Cover for a steel box of drive electrics, mounted upright below running chains that shed oil.

The box is 440 mm wide, 520 mm high and 115 mm deep. Datum is the middle of its open front. Lips along its long sides reach 241 mm from the middle and have four screw holes, at 231 mm to each side and 200 mm up and down, for 4.2 mm tapping screws. Side cladding stands 9 mm in front of the box. The frame straps behind it end 10 mm below the box's top. They are 6 mm thick and touch its back, and a sheet wall stands 7 mm behind them.

An inverter inside gives off heat and needs a flow of air. The cover must have its own earth lead, on an M6 screw. It comes off for every service visit. Build rate is 60 a year.

Oil falls on the box from above, so the cover doubles as its roof. One sheet of 1.5 mm DC01 is folded once into an L: the face covers the front, and the other leg runs back over the whole top.

The roof's rear edge passes 1.5 mm above the box, so the cover slides on without rubbing. It reaches 124 mm back, 3 mm past the straps and 4 mm short of the wall. A roof that ended 3 mm past the box's rear would stop 3 mm short of the straps' back, and oil would drip onto their top edge, beside their joint with the box.

The fold is closed to 85.5 degrees, so the roof falls nearly 10 mm from front to rear and oil runs off behind. From a level roof, oil could run over the front fold, down the face and through the upper slots onto live electrics.

The face is 484 mm wide and covers both lips. Four 5 mm holes match their screws. With 1.5 mm of sheet and low screw heads, it stays clear of the cladding.

For cooling there are two rows of twelve slots, 50 x 4 mm, one near the bottom and one near the top, so warm air rises through the box. A 6.6 mm hole takes the earth screw, on a spot kept free of powder. Laser and brake make it without tooling.

CAD program (build123d, mm):

```python
"""Enclosure lid. Its top is folded back over the whole box, as a roof against oil from the chains."""

from build123d import *

BOX_W = 440
BOX_H = 520
BOX_D = 115
BOX_T = 1.5
BOX_LIP = 22
LID_SCREWS = (462, 400)
LID_EARTH_AT = (-160, 60)
STRAP_T = 6
ROOF_BACK = BOX_D + STRAP_T + 3  # oil drips clear of the straps behind the box
ROOF_FALL = 4.5  # degrees, to the rear


def grid(across, up):
    return [(u * across / 2, v * up / 2) for u in (-1, 1) for v in (-1, 1)]


def lid_section():
    """The folded sheet from the side: the face lies along the X axis, and the roof falls toward -Y. The inside radius is one thickness."""
    along, edge = Vector(0, 1).rotate(Axis.Z, -ROOF_FALL), Vector(BOX_H / 2 + BOX_T, -ROOF_BACK)
    top = edge + Vector(BOX_T, 0).rotate(Axis.Z, -ROOF_FALL)
    inner_knee, knee = edge + along * (ROOF_BACK / along.Y), top + along * ((BOX_T - top.Y) / along.Y)
    with BuildSketch() as section:
        Polygon((-BOX_H / 2, 0), inner_knee, edge, top, knee, (-BOX_H / 2, BOX_T), align=None)
        fillet(section.vertices().sort_by_distance(knee)[0], 2 * BOX_T)
        fillet(section.vertices().sort_by_distance(inner_knee)[0], BOX_T)
    return section.sketch


with BuildPart() as lid:
    extrude(Plane.YZ * lid_section(), amount=BOX_W / 2 + BOX_LIP, both=True)
    with BuildSketch(), Locations((0, -200), (0, 200)), GridLocations(20, 0, 12, 1):
        SlotOverall(50, 4, rotation=90)  # air for the inverter
    extrude(amount=BOX_T, mode=Mode.SUBTRACT)
    with Locations(*grid(*LID_SCREWS)):
        Hole(2.5)
    with Locations(LID_EARTH_AT):
        Hole(3.3)

result = lid.part
```
